Design the lid that seals a centrifuge rotor running at 16,000 rpm. Zero is the rotor's rim face, on which the lid sits.

Below zero the mouth is 162 mm in bore, straight from 3 to 6.7 mm down; above that it flares to 166 mm at the rim. Bottle caps come up to about 18 mm below zero. A 155 x 2.5 O-ring must seal the mouth.

A knob's 25 mm journal passes through the centre. The knob presses down with 1,800 N through a 1 mm washer, 35.5 to 46 mm across, whose top is at +9. Inside the washer a 35 mm face at +6.5 presses a 31 x 2 O-ring. Under the lid a 35 mm ring on the journal, its top at -0.75, must start lifting the lid after 1.25 mm of knob travel. Air must get in past the journal once the face ring is free.

The lid is washed and autoclaved. 500 a year.

A disc 174 mm across loads itself to about 0.83 × 2,810 × (0.087 × 1,676)² ≈ 50 MPa at its bore, comfortable for 7075-T6. It is turned from bar: spigot, seat, groove and bore in one chucking so that they run true, then the top. It is anodised.

The top lies at +8, under the washer. The underside is dished to +0.5, which gives the lifting ring its 1.25 mm gap.

A 161.8 mm spigot, 9 mm deep, centres the lid with 0.2 mm play. Its 3.2 mm wide groove is centred 4.8 mm down, inside the mouth's straight land. The 158.2 mm root stretches the O-ring 2% and leaves 1.9 mm for the cord, about 23% squeeze.

The centre bore is 25.2 mm; its clearance on the journal is the vent. Round it a 35.2 mm recess has its floor at +4.9, so the face ring is squeezed from 2 to 1.6 mm.

The model, in FreeCAD:

```python
"""Lid."""

import math

import FreeCAD as App
import Part
from FreeCAD import Vector

MOUTH_D = 162
RIM_GLAND = 1.9
RIM_GROOVE_W = 3.2
RIM_SEAL_DROP = 4.8
KNOB_SEAL_BORE = 31
STEM_CORD = 2
STEM_GLAND = 1.6
PLAY = 0.2
SEAL_FACE_D, SEAL_FACE_H = KNOB_SEAL_BORE + 2 * STEM_CORD, 2.5  # presses the knob's O-ring, and centres the thrust washer
JOURNAL_D = 25
LID_D, LID_T, LID_EDGE = 174, 8, 1.5
SPIGOT_D, SPIGOT_H, RIM_GROOVE_D = MOUTH_D - PLAY, 9, MOUTH_D - 2 * RIM_GLAND
DISH_D, DISH_Z, DISH_FILLET = 150, 0.5, 4
LID_BORE = JOURNAL_D + PLAY  # the vent: air comes in here once the knob has left its O-ring, after a sixth of a turn
WASHER_T = 1
LID_GLAND_D, LID_GLAND_Z = SEAL_FACE_D + PLAY, LID_T + WASHER_T - SEAL_FACE_H - STEM_GLAND


def outline(corners):
    """A face through corners (x, z) or (x, z, fillet radius)."""
    points = [Vector(c[0], 0, c[1]) for c in corners]
    bends = []
    for i, (p, c) in enumerate(zip(points, corners)):
        if len(c) < 3:
            bends.append([p])
            continue
        r = c[2]
        a = (points[i - 1] - p).normalize()
        b = (points[(i + 1) % len(points)] - p).normalize()
        half = a.getAngle(b) / 2
        setback = r / math.tan(half)
        middle = p + (a + b).normalize() * (r / math.sin(half) - r)
        bends.append([p + a * setback, middle, p + b * setback])
    edges = []
    for i, bend in enumerate(bends):
        edges.append(Part.makeLine(bends[i - 1][-1], bend[0]))
        if len(bend) == 3:
            edges.append(Part.Arc(*bend).toShape())
    return Part.Face(Part.Wire(edges))


def rim_groove():
    low, high = -RIM_SEAL_DROP - RIM_GROOVE_W / 2, -RIM_SEAL_DROP + RIM_GROOVE_W / 2
    return [(SPIGOT_D / 2, low), (RIM_GROOVE_D / 2, low), (RIM_GROOVE_D / 2, high), (SPIGOT_D / 2, high)]


def lid_gland():
    return [(LID_GLAND_D / 2 + 0.3, LID_T), (LID_GLAND_D / 2, LID_T - 0.3), (LID_GLAND_D / 2, LID_GLAND_Z), (LID_BORE / 2, LID_GLAND_Z)]


profile = outline([(LID_BORE / 2, DISH_Z, 0.5), (DISH_D / 2, DISH_Z, DISH_FILLET), (DISH_D / 2, -SPIGOT_H, 0.5),
                   (SPIGOT_D / 2, -SPIGOT_H, 1), *rim_groove(), (SPIGOT_D / 2, 0), (LID_D / 2, 0, 0.5),
                   (LID_D / 2, LID_T, LID_EDGE), *lid_gland()])
lid = profile.revolve(Vector(0, 0, 0), Vector(0, 0, 1), 360)

result = lid
Part.show(result)
```
